A gear motor delivers up to 7 N m at stall through this shaft to a hub with an 8 mm bore, 7 mm over its flat, sitting 5 to 18 mm ahead of the mounting face. The shaft turns in two 688 bearings with a 1 mm spacer between their inner rings (8 mm bore, 10.6 mm outside), the stack reaching from 1.7 mm ahead of the face to 9.3 mm behind it, with a 0.3 mm shim and a DIN 471 circlip (8 x 0.8) in front; its inner end drives a 5 mm thick carrier of 30 HRC steel with a 7 mm bore, starting 9.7 mm behind the face, and a turning sun gear begins at 14.9 mm. Allow for 80 N across it, 9.5 mm ahead of the face, and 30 N along it either way, in dry rooms; 50,000 a year.

Torque has to leave through a flat and enter through a plain bore. C45 suits both: it turns easily, and its knurl can be induction hardened.

The shaft stands 19 mm out, with a flat 15 mm long. Taken as a 7 mm round, that section sees 16 × 7,000 / (π × 343) = 104 MPa at stall. The 7.6 mm circlip groove sees 81 MPa.

The journal is ground to 8.005 mm, tight in the inner rings, while the 8 mm end ahead of it lets the bearings slide on. Behind them is a collar of 10 x 0.4 mm. It is smaller than the 10.6 mm inner ring, so it touches nothing that stands still.

The inner end is turned to 7.01 mm and knurled. The hard crests rise to about 7.25 mm and cut their own grooves in the carrier, so no key is needed. It stops at 14.5 mm, 0.4 mm short of the sun.

CAD program (FreeCAD, mm):

```python
"""Output shaft."""

import FreeCAD as App
import Part
from FreeCAD import Vector

EDGE = 0.3  # broken edges
CARRIER_T = 5
FLOAT = 0.2
PILOT_L = 2
BEARING_W = 5
JOURNAL_D = 8.005
BEARING_GAP = 1  # a spacer between the inner rings stops the press; the housing's shoulder between the outer rings is 0.9, which leaves 0.1 of end play
SHAFT_D = 8
SHAFT_OUT = 19
FLAT_L = 15
OVER_FLAT = 7
TIP_CHAMFER = 0.5
GROOVE_D, GROOVE_W, CLIP_T = 7.6, 0.9, 0.8  # DIN 471
SHIM_T = 0.3
COLLAR_D, COLLAR_L = 10, 0.4
KNURL_D = 7.01
BEARING_Z = [EDGE - PILOT_L, EDGE - PILOT_L + BEARING_W + BEARING_GAP]
GROOVE_Z = BEARING_Z[0] - SHIM_T - CLIP_T
COLLAR_Z = BEARING_Z[1] + BEARING_W
OUTPUT_CARRIER_Z = COLLAR_Z + COLLAR_L
SHAFT_END_Z = OUTPUT_CARRIER_Z + CARRIER_T - FLOAT


def cylinder(d, z0, z1):
    return Part.makeCylinder(d / 2, z1 - z0, Vector(0, 0, z0))


def circles(part, z):
    """The round edges about the axis at a height."""
    return [e for e in part.Edges
            if isinstance(e.Curve, Part.Circle) and (e.CenterOfMass - Vector(0, 0, z)).Length < 0.01]


shaft = cylinder(SHAFT_D, -SHAFT_OUT, GROOVE_Z).multiFuse([
    cylinder(GROOVE_D, GROOVE_Z, GROOVE_Z + GROOVE_W),
    cylinder(JOURNAL_D, GROOVE_Z + GROOVE_W, COLLAR_Z),
    cylinder(COLLAR_D, COLLAR_Z, OUTPUT_CARRIER_Z),
    cylinder(KNURL_D, OUTPUT_CARRIER_Z, SHAFT_END_Z),  # knurled into the carrier
]).removeSplitter()
shaft = shaft.makeChamfer(TIP_CHAMFER, circles(shaft, -SHAFT_OUT))
shaft = shaft.makeChamfer(EDGE, circles(shaft, SHAFT_END_Z))
shaft = shaft.cut(Part.makeBox(SHAFT_D, SHAFT_D, FLAT_L,
                               Vector(OVER_FLAT - SHAFT_D / 2, -SHAFT_D / 2, -SHAFT_OUT)))

result = shaft
Part.show(result)
```
